This is the plate at the rear end of a robot's battery drawer. It shuts the hull and carries the handle. Origin: the middle of the lower edge of the opening in the hull's rear wall.

- The opening is 138 mm wide and 104.3 high. The flat wall round it reaches 128 mm to each side of the middle, 5.7 mm below the opening and 5 mm above it.
- M6 threads in the wall lie at x = ±102, at heights 36.3 and 84.3 mm. They take screws that are turned by hand.
- A sponge seal round the opening is squeezed to 2 mm, set by spacers 14 mm across at the screws.
- On its inner face ends an aluminium tray, 137 mm wide. On its outer face stand two 8 mm aluminium handle brackets, at x = ±70. All become one piece with it.

Someone lifts the robot's tail by the handle, 37 mm behind the plate: 630 N with a jerk. Rain, mud, gloved hands. 40 a year.

Tray and brackets are to be one piece with the plate, so it is made of an aluminium that welds well: 5052-H32. It stays flat and needs only an outline and four holes, so it is laser-cut. Tumbling rounds the edges for the hands, and it is coated after welding.

It measures 244 by 115 mm with 6 mm corners. The width takes in the screws and a broad seal at the sides. Below the opening the wall is only 5.7 mm high, so the plate laps it by 4.7 mm; the seal is narrowest there.

The lift gives 630 × 0.037 = 23 N m. Taken by the two rows of screws, 48 mm apart, that is about 490 N a row. Even if all of it bent the plate over the 32 mm from bracket to screws, 15,700 / 690 = 23 MPa would result. So 6 mm is strong enough. The 6.6 mm holes let the screws find their threads by hand.

CAD program (OpenSCAD, mm):

```openscad
// Battery door. y is the height over the ground: the brief's origin lies at y = 105.7. The inner face is z = 0.

$fn = 96;

CLEAR_6 = 6.6;
DECK_Z = 222;
DECK_T = 6;
TAIL_KNEE_Z = 100;
DECK_UNDER = DECK_Z - DECK_T;
DOOR_T = 6;
DOOR_HALF = 122;
EYES = [for (s = [1, -1], z = [142, 190]) [s * 102, z]];
eps = 0.01;


module panel(x0, x1, y0, y1, radius) {
    translate([x0 + radius, y0 + radius])
        offset(r = radius)
            square([x1 - x0 - 2 * radius, y1 - y0 - 2 * radius]);
}


module drill(mouths, diameter, depth) {
    for (m = mouths)
        translate([m[0], m[1], -eps])
            cylinder(d = diameter, h = depth + 2 * eps);
}


difference() {
    linear_extrude(DOOR_T)
        panel(-DOOR_HALF, DOOR_HALF, TAIL_KNEE_Z + 1, DECK_UNDER, 6);
    drill(EYES, CLEAR_6, DOOR_T);
}
```
